- Carries one end of a fan motor's shaft. Two per motor, 200,000 a year.
- Shaft: ground to 7.98 mm, 3,200 rpm, upright.
- Seat: a cone in sheet steel, at 35° to the axis, touching the bearing on a circle 13.1 mm across, 4.6 mm from the bearing's middle.
- The two seats of a motor are in separate pressings and don't line up exactly. The bearing must be able to tilt.
- A spring plate holds it in the seat from the other side.
- A nylon thrust washer runs on that side's end face, 5.5 mm from the middle; the lower bearing carries the rotor's 6 N.
- An oil felt with a 15.4 mm hole surrounds it, and an oil gel fills the room between felt, bearing and seat.
- 2,000 hours without service, quiet, -30 to 70 °C.

To tilt in a cone, the outside must be a sphere. A ball of 8 mm radius touches a 35° cone at 8 x cos 35° = 6.55 mm, which is the seat's circle.

I choose sintered bronze filled with oil. It runs quietly, and its pores take up more oil from the felt. The length of 11 mm puts the end face where the thrust washer runs, and leaves a wall of 1.8 mm there.

Two cupped punches can't meet at a sharp edge, so the ball's equator is a plain band, 15.4 mm across and 5.6 mm long, with a small land at each side. The band lies clear of the seat's circle and touches only the felt and the oil gel, so it stays as pressed and its pores stay open.

The bore is sized to 8 mm after sintering, 0.02 mm over the shaft.

The part in CadQuery (millimetres):

```python
"""Bearing."""

import math

import cadquery as cq

BORE = 8
BALL_R, BALL_L, BALL_BAND_R, BALL_BAND_L = 8, 11, 7.7, 5.6


def ball_point(z):
    """The point of the ball's outline at height z."""
    return (math.sqrt(BALL_R**2 - z**2), z)


end, band = BALL_L / 2, BALL_BAND_L / 2
middle = (end + band) / 2

result = (
    cq.Workplane("XZ")
    .moveTo(BORE / 2, -end)
    .lineTo(*ball_point(-end))
    .threePointArc(ball_point(-middle), ball_point(-band))
    .lineTo(BALL_BAND_R, -band)
    .lineTo(BALL_BAND_R, band)
    .lineTo(*ball_point(band))
    .threePointArc(ball_point(middle), ball_point(end))
    .lineTo(BORE / 2, end)
    .close()
    .revolve(360, (0, 0, 0), (0, 1, 0))
)
```
